The plate gripper's head turns on a hollow vertical spindle. Please design the gear that drives it; it also keeps the spindle from dropping out of its bearings.

Heights are from the top face of the bearing housing. The upper bearing's rings are flush with it: the inner one reaches 12.9 mm diameter, and the fixed outer one starts at 13. The spindle is 9.98 mm across and ends at 11 mm. Its top 6 mm have a flat, 4.5 mm from the axis. The driving gear is stainless steel, with 44 teeth of module 0.5, 20 mm away, and its teeth lie from 1 to 5 mm.

Peak torque on the spindle is 0.6 N·m, in both directions. Wires run inside the spindle, so nothing may pierce it. 200 a year.

Centre distance and module settle the teeth: 2 × 20/0.5 - 44 = 36, a pitch diameter of 18 mm. At 0.6 N·m the tooth force is 67 N. On a 4 mm face that bends the teeth with about 67/(4 × 0.5 × 0.38) = 88 MPa, which brass carries, and brass runs well against the steel gear.

Below the teeth is a nose of 12 mm diameter, 1 mm high. It rests on the inner ring only, carries the head's weight there and lifts the teeth clear of the fixed ring.

Above them a hub of 16 mm, 6 mm high, ends level with the spindle. Its 3 mm wall takes an M3 set screw, which presses on the flat and so carries torque without piercing the spindle. The blank is turned and reamed to 10 mm, the nose is faced, and then the teeth are hobbed.

The model, in build123d:

```python
"""Spindle gear. The top face of the bearing housing, the brief's zero, lies at z = 486."""

import math
from build123d import *

MODULE = 0.5
SPINDLE_TEETH = 36
BACKLASH = 0.05
TOOTH = math.pi * MODULE
WRIST_Z = (470, 486)
GEAR_NOSE, GEAR_Z, GEAR_HUBS, GEAR_HUB, GEAR_BORES = 12, (WRIST_Z[1] + 1, WRIST_Z[1] + 5), (16, 11), 6, (10, 4.02)
RIGHT = (1, 0, 0)
LEFT = (-1, 0, 0)
REAR = (0, 1, 0)
UP = (0, 0, 1)
ADD, CUT = Mode.ADD, Mode.SUBTRACT
ON_AXIS = (Align.CENTER, Align.CENTER, Align.MIN)


def rods(points, way, d, length, mode=ADD):
    with Locations(*[Plane(p, z_dir=way).location for p in points]):
        Cylinder(d / 2, length, align=ON_AXIS, mode=mode)


def drill(points, way, d, depth):
    rods(points, way, d, depth, CUT)


def across(axis, at):
    """The sketch plane across an axis; its coordinates are the other two, in the order x, y, z."""
    return {"x": Plane.YZ.offset(at), "y": Plane.XZ.offset(-at), "z": Plane.XY.offset(at)}[axis]


def push(sketch, axis, span, mode=ADD):
    extrude(across(axis, span[0]) * sketch, span[1] - span[0], dir={"x": RIGHT, "y": REAR, "z": UP}[axis], mode=mode)


def outline(points):
    """A polygon; a third number rounds that corner."""
    with BuildSketch(mode=Mode.PRIVATE) as s:
        Polygon(*[p[:2] for p in points], align=None)
        for u, v, r in [p for p in points if len(p) == 3]:
            fillet(s.vertices().sort_by_distance((u, v, 0))[0], r)
    return s.sketch


def slab(axis, span, points, mode=ADD):
    push(outline(points), axis, span, mode)


def gear(teeth, span):
    """Involute teeth of 20 degrees, one of them on +x."""
    pitch = MODULE * teeth / 2
    base, root, tip = pitch * math.cos(math.radians(20)), pitch - 1.25 * MODULE, pitch + MODULE
    involute = lambda r: math.tan(a := math.acos(min(base / r, 1))) - a
    flank = [(r, (TOOTH / 2 - BACKLASH) / (2 * pitch) + involute(pitch) - involute(r)) for r in (root, pitch - 0.3, pitch, tip)]
    spot = lambda r, a: (r * math.cos(a), r * math.sin(a))
    turns = [2 * math.pi * k / teeth for k in range(teeth)]
    slab("z", span, [spot(r, t + s * a) for t in turns for s in (-1, 1) for r, a in flank[::-s]])


def turn_gear(teeth, hub_d, bore):
    gear(teeth, GEAR_Z)
    rods([(0, 0, GEAR_Z[1])], UP, hub_d, GEAR_HUB)
    drill([(0, 0, WRIST_Z[1])], UP, bore, GEAR_Z[1] + GEAR_HUB - WRIST_Z[1])
    drill([(hub_d / 2, 0, GEAR_Z[1] + GEAR_HUB / 2)], LEFT, 3, hub_d / 2)


with BuildPart() as p:                            # its nose bears on the inner ring
    rods([(0, 0, WRIST_Z[1])], UP, GEAR_NOSE, GEAR_Z[0] - WRIST_Z[1])
    turn_gear(SPINDLE_TEETH, GEAR_HUBS[0], GEAR_BORES[0])

result = p.part
```
